The frame that presses a spinning roller on the ball tilts about an aluminium rod, 6.35 mm across. Two bearings on the robot's deck, one near each end, carry this rod. Design that bearing; the pair faces opposite ways.

Datum: the deck's top, under the rod's axis, halfway between the frame's side plates. The axis is 13 mm up. The plates' inner faces are 40 mm from the middle, and the bearings must also keep the frame from sliding sideways. Two 2.2 mm tapping screws come up through the deck, 36.6 mm from the middle and 3.5 mm ahead of and behind the axis, and reach 7.5 mm above it. A rail on the deck starts 7 mm ahead of the axis.

The frame tilts by 15°, slowly, with no lubrication. When the ball hits the roller off to one side, one bearing takes 20 N rearward and 17 N upward together. We use four a year.

Slow tilting through 15° needs no ball bearing; a plain bore in printed PETG will do. It is 6.65 mm, 0.3 mm over the rod, with 3 mm of wall round it.

The block is 6.2 mm wide and ends 0.3 mm short of the side plate. With its twin it holds the frame central within 0.3 mm either way. At 12.6 mm long it stops 0.7 mm behind the rail.

The hit tries to tip the block over its rear edge: 20 N × 13 mm + 17 N × 6.3 mm = 367 N mm. The front screw, 9.8 mm from that edge, takes most of it, about 35 N. The pilot holes are 1.8 mm wide and 8.2 mm deep, so the screws do not bottom, and they end below the bore.

It is printed solid, on its side. The bore then stands upright and comes out round, and the layers run unbroken from the foot round the rod, so the upward pull does not part them.

The model, in CadQuery:

```python
"""Pivot block. Stands on z = 0 with the rod along x; x = 0 is its inner face, 33.5 mm from the middle of the frame, and +x points to the side plate."""

import cadquery as cq

PILOT_22 = 1.8
LEAD_IN = 0.3
DECK_T, DECK_GAP, BASE_Z = 2, 30, 7
BASE_TOP = BASE_Z + DECK_T
RAIL_Z = BASE_TOP + DECK_GAP
CORE_TOP = RAIL_Z
PIVOT_Z = 52
BLOCK_W = 6.2
BLOCK_L = 12.6
BLOCK_BORE = 6.65
BLOCK_SCREWS = 7

axis = PIVOT_Z - CORE_TOP
block = (
    cq.Workplane("YZ")
    .moveTo(-BLOCK_L / 2, 0)
    .lineTo(BLOCK_L / 2, 0)
    .lineTo(BLOCK_L / 2, axis)
    .threePointArc((0, axis + BLOCK_L / 2), (-BLOCK_L / 2, axis))
    .close()
    .moveTo(0, axis)
    .circle(BLOCK_BORE / 2)
    .extrude(BLOCK_W)
    .edges("%CIRCLE")
    .edges(cq.selectors.RadiusNthSelector(0))
    .chamfer(LEAD_IN)
)
pilots = (
    cq.Workplane("XY")
    .pushPoints([(BLOCK_W / 2, s * BLOCK_SCREWS / 2) for s in (1, -1)])
    .circle(PILOT_22 / 2)
    .extrude(8.2)
)

result = block.cut(pilots)
```
